- Measures the sample in a liquid chromatograph's injector. The target is 20 µL within 10%, of which the valve's passages already hold 4.0 µL and a rotor groove nearly 0.5.
- It joins two opposite ports at the valve's rear. Datum: the plane through their tube stops, square to the valve's axis. The stops lie 3.3 mm either side of the axis, and the ports lean outward at 31°.
- Each end rests on its stop and is gripped by a ferrule of 0.85 mm bore. Nut and ferrule need straight tube to 24.3 mm from the stop, and the nut backs off 4 mm.
- Room: 69 mm behind the datum and 60 mm across. A sleeve of 2.2 mm outside diameter covers the middle.
- Pressure: 340 bar, switched on and off with each injection.
- Water, methanol, ethanol and acetonitrile at 4 to 80 °C.
- 3,000 a year; users may change it.

Volume sets the length. A 0.39 mm bore holds 0.1195 µL per millimetre, so the tube's 130.3 mm hold 15.6 µL. With the valve's own spaces that makes 20.0 µL. Straight legs of 36.4 mm instead of 29.9 would make the tube 150.4 mm long and the sample about 22.4 µL, slightly over the 22 allowed. A loop 4 mm shorter than that would just meet it, but with nothing left for the bore's tolerance. Users can calibrate with the loop that is fitted, yet that wouldn't bring it within the limit. The nut needs 24.3 + 4 = 28.3 mm of straight tube, and the legs give it that with 1.6 mm to spare. The sleeve's designer is asked to cut the sleeve from 92.6 to 72.5 mm, so that it starts 28.9 mm from each stop, clear of the nut. The designer of the tag, which is clipped to the sleeve inside the middle arc, is asked to shorten it from 22.6 to 19 mm, or the arc would run into its ends.

The tube is 0.79 mm outside, to slide through the ferrules. At 34 MPa the stress at its bore is 34 × (0.395² + 0.195²) / (0.395² − 0.195²) = 56 MPa, low for 316 stainless, which also withstands the liquids.

Each leg is straight for 29.9 mm, so the nut can back off before the bend. One round bend between these legs would reach only 59 mm back, but its 152 mm of tube would make 22.6 µL in all, again too much. Instead each leg turns inward through 90° at 12.5 mm radius, and a flatter arc of 20.6 mm radius crosses the back. The loop then reaches about 48 mm back and 42 mm across. The legs spread apart, so the thin tube is sprung into the ports. It is cut from drawn capillary, bent and passivated.

The model, in FreeCAD:

```python
"""Sample loop."""

import FreeCAD as App
import Part
from FreeCAD import Vector
from math import cos, radians, sin

PORT_R = 2.5
PORT_TILT = 31
PASSAGE_L = 3.5
THROAT_L = 1.6
LOOP_D, LOOP_BORE, LOOP_LEG, LOOP_KNEE_R, LOOP_KNEE, LOOP_FLAT = 0.79, 0.39, 29.9, 12.5, 90, 4.5  # the legs set the volume: 20 microlitres with the valve's own spaces
LOOP_BOW = 90 + PORT_TILT - LOOP_KNEE  # half the angle of the middle arc
LOOP_KNEE_X = PORT_R + (THROAT_L + LOOP_LEG) * sin(radians(PORT_TILT)) - LOOP_KNEE_R * cos(radians(PORT_TILT))
LOOP_BOW_R = LOOP_KNEE_R + (LOOP_KNEE_X - LOOP_FLAT * cos(radians(LOOP_BOW))) / sin(radians(LOOP_BOW))


def direction(angle):
    """Unit vector in the XZ plane, at an angle in degrees from +x towards +z."""
    return Vector(cos(radians(angle)), 0, sin(radians(angle)))


def loop_path(leg):
    """From one tube stop to the other, in the plane of both ports. z is the valve's axis and the loop lies toward -z; the brief's datum is at z = -4.87."""
    heading = PORT_TILT - 90
    out = direction(heading)
    knee = Vector(PORT_R, 0, -PASSAGE_L) + out * (THROAT_L + LOOP_LEG)
    edges = [Part.LineSegment(knee - out * leg, knee).toShape()]
    start = knee
    for radius, angle, straight in ((LOOP_KNEE_R, LOOP_KNEE, LOOP_FLAT), (LOOP_BOW_R, 2 * LOOP_BOW, LOOP_FLAT), (LOOP_KNEE_R, LOOP_KNEE, leg)):
        center = start + direction(heading - 90) * radius
        middle = center + direction(heading + 90 - angle / 2) * radius
        end = center + direction(heading + 90 - angle) * radius
        edges.append(Part.Arc(start, middle, end).toShape())
        heading -= angle
        start = end + direction(heading) * straight
        edges.append(Part.LineSegment(end, start).toShape())
    return Part.Wire(edges)


def sweep_circle(path, diameter):
    """Solid round bar along the path."""
    first = path.Edges[0]
    position = first.valueAt(first.FirstParameter)
    normal = first.tangentAt(first.FirstParameter)
    profile = Part.Wire(Part.Circle(position, normal, diameter / 2).toShape())
    return path.makePipeShell([profile], True, False)


outside = LOOP_D
bore = LOOP_BORE
leg = LOOP_LEG

path = loop_path(leg)
tube = sweep_circle(path, outside).cut(sweep_circle(path, bore))

result = tube
Part.show(result)
```
